Under a drone's granule hopper, a belt drive sits between the spreader's floor and its spinning disc, and this part must close it off while leading the granules past it. Heights are from the ground and the centre is the 10 mm spindle: the floor's underside is at 118 mm, a disc of radius 109 with a drive bay 134 mm wide reaching 180 mm forward; granules fall through two 54° openings, left and right, between radii 48 and 92, below a turning gate whose underside is at 114.7; the belt runs from 99 to 108, reaches radius 39 round the spindle and radius 14 round its motor pulley, 20 mm to the right and 141 forward. The disc below is 256 mm across with its top at 87, and a steel guard ring from radius 134 to 184 hangs from this part. The floor has six 4 mm holes for 3.5 mm tapping screws, in ears 13 mm across that stand out from its edge: four at 79 mm to each side and 79 forward and back, and two at 70 to each side and 135 forward. The ring has four like them at radius 143, on the diagonals. The gate turns just under the floor; it is 3 mm thick, reaches radius 102 with its teeth, and has openings like the floor's, which turn 60° clockwise, seen from above, to shut. Expect abrasive, corrosive dust and washing; 30,000 a year.

Granules in the belt would stop the spreader, so the openings continue through the drive space as two walled chutes. Their walls end 0.2 mm under the gate. The inner wall starts at radius 45. The tightest place is the right chute's front inner corner. Left whole, it would stand only about 0.4 mm from the belt's straight run. That is too little: the 3.5 mm screws let the deck stray by 0.25 mm in the floor's 4 mm holes, and moulding scatter and the belt's flutter take the rest. So the outside of that corner is cut flat, parallel to the belt and 2 mm from it, which leaves about 1.5 mm of wall. It must still be tested for rubbing.

While the gate is part open, its openings reach past the right chute's rear wall and the left chute's front wall, and leave a slot 3.5 mm high over each. If these walls stood close under the floor's edges, granules would land on them and be pushed into the drive space as the gate shuts. So both stand 6 mm further out, and the granules fall inside them: while one drops 3.5 mm, the gate, at 60° a second, pushes it less than 3 mm. The left chute's wall still clears the belt by 3 mm.

The deck is a plate 372 mm across and 2.8 mm thick. Its underside lies at 92 mm, 5 mm over the spinning disc, and beyond radius 152 it slopes down by 15 mm to turn the thrown granules down. The steel ring covers this outer part and takes the wear.

A wall round the drive bay rises to the floor and closes the space. Alone it would also trap wash water: at the front the plate slopes down inside the wall, and up to 13 mm could stand in the corners. The steel ring would cover a hole in the plate, so after moulding a 4 mm drain is drilled through the wall at the foot of each front corner. Nine ribs, 2.4 to 2.8 mm thick at the plate and 1.8 mm at their tops by the wall, brace the overhanging plate from that wall. Tapping screws go into hollow posts, six to the floor and four for the ring, so no inserts are needed.

PA6-GF30 keeps the wide plate stiff and doesn't rust. All walls stand upright with about 1° of draft, so it moulds without slides.

The model, in build123d:

```python
"""Spreader deck. Closes the drive from below, leads the granules to the spinner, and carries the guard ring."""

import math
from build123d import *

FLOOR_Z = 118
DECK_Z = 92
DECK_R = 186
DECK_KNEE = 152
DECK_DROP = 15
OUTLET_R = (48, 92)
OUTLET_ANGLE = 54
GATE_Z = 114.7
BAY = (67, 180)  # half width and front of the drive bay
DECK_SCREWS, HOOD_SCREWS = [(a * 79, b * 79) for a in (1, -1) for b in (1, -1)], [(-70, 135), (70, 135)]
LINER_SCREW_R = 143
BELT_R, BELT_HEADING, BELT_GAP = 39.3, 2.3, 2  # the belt's back round the spindle, the heading square to its right run, and the room beside it
CHUTE_ASIDE = 6  # the wall toward which the gate shuts stands so much further out
Z = Vector(0, 0, 1)
CUT = Mode.SUBTRACT


def tan(degrees):
    return math.tan(math.radians(degrees))


def polar(r, degrees, z=0):
    return Vector(r * math.cos(math.radians(degrees)), r * math.sin(math.radians(degrees)), z)


def turned(*profile, arc=360):
    """An (r, z) outline revolved about z."""
    return Solid.revolve(Face(Wire.make_polygon([(r, 0, z) for r, z in profile])), arc, Axis.Z)


def peg(at, along, d, length, draft=0):
    """A round boss or bore, d across at its foot, that narrows by its draft."""
    foot = Plane(Vector(at), z_dir=Vector(along))
    return Solid.make_cone(d / 2, d / 2 - length * tan(draft), length, foot) if draft else Solid.make_cylinder(d / 2, length, foot)


def outline(points, r=0):
    face = Face(Wire.make_polygon([(*p, 0) for p in points]))
    face = face if face.normal_at().Z > 0 else Face(Wire.make_polygon([(*p, 0) for p in points[::-1]]))
    return face.fillet_2d(r, face.vertices()) if r else face


def rect(x0, x1, y0, y1):
    return [(x0, y0), (x1, y0), (x1, y1), (x0, y1)]


def slab(points, z0, z1, draft=0, r=0):
    """An outline with round corners at z0, drawn to z1 and narrowing by its draft."""
    if z1 < z0:
        return slab(points, -z0, -z1, draft, r).mirror(Plane.XY)
    face = Pos(0, 0, z0) * outline(points, r)
    return Solid.extrude_taper(face, Z * (z1 - z0), draft) if draft else Solid.extrude(face, Z * (z1 - z0))


def rib(a, b, width, z0, z1, draft=1):
    """A rib with drafted flanks and ends, as wide as named at its root z0."""
    a, b = Vector(*a[:2]), Vector(*b[:2])
    across = Z.cross(b - a).normalized() * (width / 2)
    return slab([(p.X, p.Y) for p in (a - across, b - across, b + across, a + across)], z0, z1, draft)


CASING_R = 109


def sector(heading, z0, z1, grow=0, draft=0):
    """One outlet of the floor, grown all round, and further on the side toward which the gate shuts."""
    (inner, outer), half, lean = OUTLET_R, OUTLET_ANGLE / 2, (z1 - z0) * tan(draft)
    tip, aside = -grow / math.sin(math.radians(half)), CHUTE_ASIDE / math.cos(math.radians(half))
    ring = turned((inner - grow, z0), (outer + grow, z0), (outer + grow - lean, z1), (inner - grow + lean, z1))
    wedge = slab([(tip + 20, -20 * tan(half) - aside), (tip + 130, -130 * tan(half) - aside), (tip + 130, 130 * tan(half)), (tip + 20, 20 * tan(half))], z0, z1, draft)
    return Rot(0, 0, heading) * (Rot(0, 0, 180) * ring & wedge)


def casing(shrink, z0, z1, draft):
    half, front = BAY
    return peg((0, 0, z0), Z, 2 * (CASING_R - shrink), z1 - z0, draft).fuse(slab(rect(shrink - half, half - shrink, 40, front - shrink), z0, z1, draft, 26 - shrink))


LINER_SCREWS = [polar(LINER_SCREW_R, a) for a in (45, 135, 225, 315)]


def deck_surface(lift):
    """All under the deck's underside, raised by lift."""
    return turned((0, 40), (DECK_R + 10, 40), (DECK_R + 10, DECK_Z + lift - DECK_DROP * (DECK_R + 10 - DECK_KNEE) / (DECK_R - DECK_KNEE)), (DECK_KNEE, DECK_Z + lift), (0, DECK_Z + lift))


low = DECK_Z - DECK_DROP
with BuildPart() as deck:
    add(casing(0, low, FLOOR_Z, 0.7))
    add(casing(3.6, low, FLOOR_Z, -0.7), mode=CUT)
    add([sector(a, DECK_Z, GATE_Z - 0.2, 3, 1) for a in (0, 180)])
    # the flat on the right chute's corner, beside the belt
    add(Rot(0, 0, BELT_HEADING) * slab(rect(30, BELT_R + BELT_GAP, 10, 40), DECK_Z, GATE_Z, -1), mode=CUT)
    spoke = lambda a: rib(tuple(polar(CASING_R - 2, a)), tuple(polar(DECK_R - 4, a)), 3, low, FLOOR_Z - 8, 1).split(Plane(polar(DECK_R - 4, a, low + 6), z_dir=polar(0.4, a, 1)), Keep.BOTTOM)
    add([spoke(a) for a in (0, 30, *range(150, 360, 30))])
    add([*[peg((x, y, low), Z, 9, FLOOR_Z - low, 0.8) for x, y in DECK_SCREWS + HOOD_SCREWS], *[peg(p + Z * DECK_Z, Z, 8, 11.8, 1) for p in LINER_SCREWS]])
    add(deck_surface(2.8) & peg((0, 0, 60), Z, 2 * DECK_R + 1, 50, 1))
    add([deck_surface(0), peg((0, 0, 80), Z, 14, 20), *[sector(a, DECK_Z - 1, GATE_Z, 0.6, 1) for a in (0, 180)]], mode=CUT)
    add([*[peg((x, y, FLOOR_Z), -Z, 3, 24, 0.55) for x, y in DECK_SCREWS + HOOD_SCREWS], *[peg(p + Z * DECK_Z, Z, 2.9, 9.6, 0.55) for p in LINER_SCREWS]], mode=CUT)
    # the drains, drilled from outside where the plate lies lowest within the wall
    add([peg(polar(181.5, a, 83.7), polar(1, a), 4, 8) for a in (75, 105)], mode=CUT)

result = deck.part
```
